Design the catch wheel of a wrist joint's brake. It turns with the motor at up to 3,030 rpm. When power fails, a pin rises beside it and must stop it.

- Hub: Ø17.8 seat. A greased wave washer, 18 x 24, presses on one face with 110 N, and a shim of 18 x 25 backs the other. The wheel slips between them at 0.27 N m.
- Pin: head Ø8, its axis 27.5 mm from the motor's. It rises 2.4 mm, from 0.4 mm below the wheel's lower face.
- A Ø2.5 plunger on the pin's axis crosses the wheel's plane and must never be touched.
- The joint, geared 101:1, may turn at most 1.5° before the pin catches.
- It must survive being caught at full speed.
- 2,100 a year.

At 101:1, two arms would let the joint turn 1.8° before one meets the pin. Three give 120 / 101 = 1.2°.

The hub slips only after the blow, so the wheel's own inertia strikes the pin. I keep it light: 1.5 mm thick, with a ring only 3 mm wide round the Ø18 bore. That is about 0.73 kg mm², or 0.04 J at full speed. Long arms, tapering from 4 to 2 mm, take it up by bending. I estimate 260 N at the tip, still to be tested. Where the 4 mm root fillet ends, that gives 260 x 10.5 / 2.86 = about 950 MPa, so it has to be spring steel.

The arms end at radius 25.15. They overlap the pin's head by 1.65 mm and pass the plunger by 1.1 mm. A flat outline like this is laser cut, without a tool.

The part in build123d (millimetres):

```python
"""Small brake star."""

import math
from types import SimpleNamespace
from build123d import *

SMALL = SimpleNamespace(
    name="Small", r=37.5, mouth=-41.5, face=-48.5, flange_t=3.5, port=46.2, rim=25.7,
    cap_top=57.5, cap_tilt=0, cap_crown=300, cap_edge=11, post_r=30.3, posts=(60, 180, 300),
    screw=3, screw_r=30.5, screw_step=36, screw_len=10, thread=7.5, twist=14, spigot_r=26.5, ring_r=35.8,
    # Size 14 hat-type strain wave unit
    gear_r=35, gear_face=-42, gear_step=-33, gear_back=-18.5, gear_screw_r=32, gear_screws=8, gear_screw_len=20,
    spline_r=25, teeth_r=18.3, roller_r=27.5, out_screw_r=22, out_screws=8, out_screw_len=20, out_screw_seat=-48, out_thread=7, grease_r=15,
    o_rings={"rim": (57, 1), "face": (38, 0.7)},
    # Motor, shafts and brake
    web=-14.5, trough=-8, stator_r=24, stator_bore_r=14.5, stack_low=-10, stack_top=1, poles=14, rotor_bore_r=10.5, bearing=(12, 21, 5), rear_bearing=(8, 16, 5),
    shaft_d=14.5, wave_seat_d=13.5, hub_seat_d=11.5, shaft_bore=9, tube_d=8.5, tube_bore=6, star_seat_d=18, clip_groove_d=17,
    collar_r=12, star_r=12, wave_t=0.4, wave_free=2.1, wave_newtons=110, clutch_shim=(18, 25), clip=(1.2, 2.4), arm=(2, 1, 4),
    magnet_seat_d=16, magnet_r=14, pin_r=27.5, pin_at=120, pin_bridge=9, tower_r=3.6, window=(28, 9, 22),
    # Encoders, board and wires
    disc_r=18, hub_r=7.5, shim=(13, 19), head_at=240, sensor_at=165, set_screw_at=157, flat=27.5, plug_x=23.5, riser_x=31, pad=(14.5, 8, 30),
    data_y=(-17, -10.5), power_y=(-2.5, 6.5), power_pitch=3.96, motor_y=15.7, motor_plug=(3, 2.54, 6), power_d=1.6, phase_d=1.3,
    signal_plugs={"Brake": (29, 143), "Sensor": (24, 192), "Signal": (22.5, 286)}, risers=((2, 5.5), (-9.5, -8), (7.5, 9, 10.5)))
STAR_T = 1.5
STAR_TEETH = 3
PLUNGER_D = 2.5
s = SMALL

tip, root, (half, tip_half, blend) = s.pin_r - PLUNGER_D / 2 - 1.1, s.star_r, s.arm
with BuildPart() as part:
    with BuildSketch() as star:
        Circle(root)
        with PolarLocations(0, STAR_TEETH):
            Polygon((root - 2, -half), (tip, -tip_half), (tip, tip_half), (root - 2, half), align=None)
        fillet([v for v in star.vertices() if abs(math.hypot(v.X, v.Y) - root) < 0.01], blend)
        Circle(s.star_seat_d / 2, mode=Mode.SUBTRACT)
    extrude(amount=STAR_T)

result = part.part
```
